One wall design serves both sides of a skid-steered rover and carries two wheel axles. Datum: centre of the outer face, y up, depth inward; mm.

- Fits between end walls 237 apart, in rebates 14.5 deep; height 58.
- End screws: M4, x ±113.7, y -15 and 2. Dowels, 3 mm, at y -7.5, project 4.
- Cover screws: M3, depth 8.6; top x 0, ±79, ±115; bottom 0, ±75, ±115. Foam inside them: 2 thick, squeezed to 1.3.
- Axles: (±95.25, -12.9). Bearings 22 x 6 at depths 5.3 and 19; the inner one's last 2 mm sit in the motor flange. Seal 18 x 4 at depth 1.
- Motor flange: face at depth 23, centred 7 from the axle, 45 degrees up and inboard. M3 screws at radius 14.5, ±30 and ±90 degrees from that line.
- Aerial socket, at the rear end of the right-hand wall only (x negative): keep free beyond x -101, y 6.5 to 18.5, depth over 7.
- Wheel load: 190 N, 40.9 outside.
- Grit, spray; 300 yearly.

The bearings must share a line and carry the wheel's full moment, so their seats belong in one solid piece. I mill it from 6061-T6 and anodise it. Both axles' seats and the motor faces are cut in the same set-up.

The wall is 14.5 mm thick to fill the rebates and rises to 23 mm only in two bosses, shaped round axle and motor. Each 22 mm bore stops at a shoulder 5.3 mm behind the outer face. Outside it lie the 18 mm seal seat and a 1 mm lip with an 11 mm hole, which keeps grit off the seal.

Pockets leave a 2 mm skin between the bosses. An 8 mm rib stays in the middle for the central cover screws. The motor screws' holes lead into the box, so each has a 0.8 mm deep recess for an O-ring.

The aerial relief at the negative x end clears the socket at the rear of the right-hand wall. The left-hand wall meets no socket, so the same wall would fit both sides without the second relief, which is spare.

The part in CadQuery (millimetres):

```python
"""Side wall."""

import math
import cadquery as cq

WHEELBASE = 190.5
TYRE_R = 62.5  # also the height of the axles
UNDERSIDE = 44.5  # on unloaded tyres
BODY_W, BODY_L, WALL_H = 203.2, 254, 58
COVER_T = 1.9
SIDE_T = 14.5
LIP = 8.5  # of the end walls, in front of the side walls' ends
LEDGE_W, LEDGE_DEEP = 3, 1.3  # round the inside of the walls; lid and floor seat on metal, with their screws outside the gasket
COVER_SCREW_X, COVER_SCREW_INSET, LID_SCREW_MID = 93, 12, 79
FLOOR_SCREW_MID = 75  # these wet holes keep clear of the lowest motor screws' holes, which lead into the box
CORNER_SCREW_Y, CORNER_INSET, CORNER_BORE = (-15, 2), 4.8, (7.6, 4.3)  # below the antenna socket; inset from the side wall's end; counterbore
DOWEL_L = 10
DOWEL_Y = -7.5
DOWEL_SEAT = 6
DOWEL_FREE = 3.2
POCKET_R = 5  # corners of the lightening pockets
SIDE_SKIN = 2
SIDE_POCKETS = [(-68, -4, -25, 25), (4, 68, -25, 25), (-107, -83, 14, 25), (83, 107, 14, 25)]  # x0, x1, y0, y1
COVER_TAP = (3, 7, 8.5)
PITCH = {2: 0.4, 3: 0.5, 4: 0.7}
CLEAR = {2: 2.4, 3: 3.4, 4: 4.5}
FLOOR_Z = UNDERSIDE + COVER_T
WALL_Z = FLOOR_Z + WALL_H / 2
SIDE_L = BODY_L - 2 * LIP
COVER_SCREW_END = BODY_L / 2 - COVER_SCREW_INSET
SIDE_SCREWS = {s: (-COVER_SCREW_END, -mid, 0, mid, COVER_SCREW_END) for s, mid in ((-1, FLOOR_SCREW_MID), (1, LID_SCREW_MID))}  # lower and upper edge
CORNER_HOLES = [(s * (SIDE_L / 2 - CORNER_INSET), y) for s in (-1, 1) for y in CORNER_SCREW_Y]
DOWEL_HOLES = [(s * (SIDE_L / 2 - CORNER_INSET), DOWEL_Y) for s in (-1, 1)]
GLAND_W = 1.2
GLAND_DEEP = 0.8
SMA_AT = (87, 12.5)
SMA_RELIEF = (101, 12, 7.5)  # start, width and depth in the side wall's ends: the socket backs out of its hole with the box screwed together
GEARBOX_D = 37
MOTOR_OFF = 7
MOTOR_LEAN = 45  # the gearbox lies above and inboard of its axle, clear of floor and end wall
MOTOR_Z = -31.5  # the gearbox's face, from the side wall's outer face
RING_T = 8.5
MOTOR_HOLE_D, MOTOR_HOLE_R, MOTOR_HOLE_ANGLES = 3.3, 14.5, (-90, -30, 30, 90)  # about the gearbox's middle, between its own screws
MOTOR_SCREW_D = 3
BEARING_D = 22
BOSS_T, BOSS_R, LEAD_IN = -MOTOR_Z - RING_T, 13.5, 0.4  # the side wall's thickness at the motors, and its radius round the axle
GUARD_T, GUARD_D = 1, 11  # a lip of the wall keeps grit and spray off the seal, which is packed with grease
SEAL_D = 18
SEAL_W = 4
SEAT_Z = -GUARD_T - SEAL_W - 0.3  # the shoulder of the outer bearing


def tapped(thread, deep, drilled):
    """A blind tapped hole, down from z = 0."""
    core = cq.Workplane("XY").circle((thread - PITCH[thread]) / 2).extrude(-drilled)
    return cq.Workplane("XY").circle(thread / 2).extrude(-deep).union(core).val()


def pockets(boxes, z):
    cutters = cq.Workplane("XY")
    for x0, x1, y0, y1 in boxes:
        cutters.add(
            cq.Workplane("XY", origin=((x0 + x1) / 2, (y0 + y1) / 2, z))
            .rect(x1 - x0, y1 - y0)
            .extrude(-SIDE_T)
            .edges("|Z")
            .fillet(POCKET_R)
        )
    return cutters


def gland(neck):
    """Diameter of the recess for the O-ring round a panel fitting."""
    return round(neck + 2 * GLAND_W, 1)


def on_gearbox(radius, angle):
    """A point about the gearbox's middle, with the shaft at the origin."""
    return radius * math.sin(math.radians(angle)), MOTOR_OFF + radius * math.cos(math.radians(angle))


def ledges(thickness):
    """What the gaskets' ledges take from a wall's two inner edges."""
    return (
        cq.Workplane("XY")
        .pushPoints([(0, s * (WALL_H - LEDGE_DEEP) / 2, -thickness) for s in (-1, 1)])
        .box(BODY_L, LEDGE_DEEP, LEDGE_W, centered=(True, True, False))
    )


AXLES = [(s * WHEELBASE / 2, TYRE_R - WALL_Z) for s in (-1, 1)]
MOTOR_SEATS = [cq.Location((x, y, MOTOR_Z), (0, 0, math.copysign(MOTOR_LEAN, x))) for x, y in AXLES]
MOTOR_HOLES = [on_gearbox(MOTOR_HOLE_R, angle) for angle in MOTOR_HOLE_ANGLES]
BOSS_SLANT = math.asin((GEARBOX_D / 2 - BOSS_R) / MOTOR_OFF)  # of the straight flanks between the round of the axle and that of the gearbox
BOSS_CORNERS = [(s * r * math.cos(BOSS_SLANT), y - r * math.sin(BOSS_SLANT)) for s, r, y in
                ((1, BOSS_R, 0), (1, GEARBOX_D / 2, MOTOR_OFF), (-1, GEARBOX_D / 2, MOTOR_OFF), (-1, BOSS_R, 0))]
MOTOR_SCREWS = [(seat * cq.Location((*hole, 0))).toTuple()[0][:2] for seat in MOTOR_SEATS for hole in MOTOR_HOLES]
SMA_RELIEFS = [(*sorted((s * SMA_RELIEF[0], s * BODY_L / 2)), SMA_AT[1] - SMA_RELIEF[1] / 2, SMA_AT[1] + SMA_RELIEF[1] / 2) for s in (-1, 1)]
SIDE_COVER_HOLES = [cq.Location((x, s * WALL_H / 2, COVER_SCREW_X - BODY_W / 2), (-90 * s, 0, 0)) for s in (-1, 1) for x in SIDE_SCREWS[s]]


def boss_outline(plane):
    """Of a side wall's boss, and of the centring ring that stands on it."""
    return (
        cq.Workplane(plane)
        .moveTo(*BOSS_CORNERS[0])
        .lineTo(*BOSS_CORNERS[1])
        .threePointArc((0, MOTOR_OFF + GEARBOX_D / 2), BOSS_CORNERS[2])
        .lineTo(*BOSS_CORNERS[3])
        .threePointArc((0, -BOSS_R), BOSS_CORNERS[0])
        .close()
    )


wall = (
    cq.Workplane("XY")
    .box(SIDE_L, WALL_H, SIDE_T, centered=(True, True, False))
    .translate((0, 0, -SIDE_T))
    .cut(pockets(SIDE_POCKETS, -SIDE_SKIN))
    .cut(ledges(SIDE_T))
    .cut(pockets(SMA_RELIEFS, SMA_RELIEF[2] - SIDE_T))
)

# bosses for the bearings and the gearboxes
for seat in MOTOR_SEATS:
    plane = cq.Plane(seat * cq.Location((0, 0, RING_T)))
    wall = wall.union(boss_outline(plane).extrude(BOSS_T - SIDE_T))

# seats of the bearings and the seal, with their lead-ins, and the guard's hole
bore = (
    cq.Workplane("XZ")
    .polyline([
        (0, -BOSS_T),
        (BEARING_D / 2 + LEAD_IN, -BOSS_T),
        (BEARING_D / 2, -BOSS_T + LEAD_IN),
        (BEARING_D / 2, SEAT_Z),
        (SEAL_D / 2 + LEAD_IN, SEAT_Z),
        (SEAL_D / 2, SEAT_Z + LEAD_IN),
        (SEAL_D / 2, -GUARD_T),
        (GUARD_D / 2, -GUARD_T),
        (GUARD_D / 2, 0),
        (0, 0),
    ])
    .close()
    .revolve(360, (0, 0), (0, 1))
)
for x, y in AXLES:
    wall = wall.cut(bore.translate((x, y, 0)))

wall = (
    wall.pushPoints(MOTOR_SCREWS)
    .cboreHole(MOTOR_HOLE_D, gland(MOTOR_SCREW_D), GLAND_DEEP)
    .pushPoints(CORNER_HOLES)
    .cboreHole(CLEAR[4], *CORNER_BORE)
)

dowel_holes = (
    cq.Workplane("XY", origin=(0, 0, -SIDE_T))
    .pushPoints(DOWEL_HOLES)
    .circle(DOWEL_FREE / 2)
    .extrude(DOWEL_L - DOWEL_SEAT + 1)
)
wall = wall.cut(dowel_holes)

cover_hole = tapped(*COVER_TAP)
for place in SIDE_COVER_HOLES:
    wall = wall.cut(cq.Workplane(obj=cover_hole.moved(place)))

result = wall
```
